A small gear motor turns a sample tube so that its cells stay suspended. Design the coupling between the motor's shaft and the push-on cup that holds the tube.

Heights count from 1 mm above the housing's top, where your part may begin. The shaft is 4 mm, round, and ends at 8 mm. The cup's foot also starts at 0 and has a socket of 11.1 mm bore, 8 mm deep, with a 0.6 mm chamfer at its mouth. Users swap cups by hand with a few newtons, several times a day, without tools. The cup must not slip while turning.

The motor gives 1 W at 300 rpm, about 32 N mm. A full tube and cup weigh under 50 g. Expect spilled saline, bleach and ethanol, under air pressure of up to 5.2 bar. The yearly need is 200.

The cup needs a grip that holds, yet yields to a pull. An O-ring of 8.5 x 1.5 mm in a groove does both: it centres the cup and turns it by friction.

The spigot is 11 mm thick, 0.05 mm clear all round in the socket, and 8 mm high, so the cup's socket floor rests on it. The groove is 2 mm wide with an 8.7 mm floor. That leaves (11.1 − 8.7) / 2 = 1.2 mm for the 1.5 mm cord, a squeeze of 20%. Its centre is 5.4 mm up, so the cup comes free after a short pull. A 0.6 mm chamfer on top helps the cup on.

The bore is 4.05 mm. An M3 set screw, 2.2 mm up and below the groove, fixes the spigot to the shaft and is hidden under the cup. Stainless 303 turns easily, holds the small thread and, passivated, stands rinsed-off splashes.

CAD program (CadQuery, mm):

```python
"""Holder spigot."""

import cadquery as cq

SPIGOT_D = 11
SPIGOT_H = 8
SPIGOT_RING = 5.4
SPIGOT_SCREW = 2.2

r, z = SPIGOT_D / 2, SPIGOT_RING
spigot = (
    cq.Workplane("XZ")
    .polyline([
        (2.025, 0),
        (r, 0),
        (r, z - 1),
        (r - 1.15, z - 1),
        (r - 1.15, z + 1),
        (r, z + 1),
        (r, SPIGOT_H - 0.6),
        (r - 0.6, SPIGOT_H),
        (2.025, SPIGOT_H),
    ])
    .close()
    .revolve(360, (0, 0, 0), (0, 1, 0))
)
screw = cq.Workplane("XZ").center(0, SPIGOT_SCREW).circle(3 / 2).extrude(-r)

result = spigot.cut(screw)
```
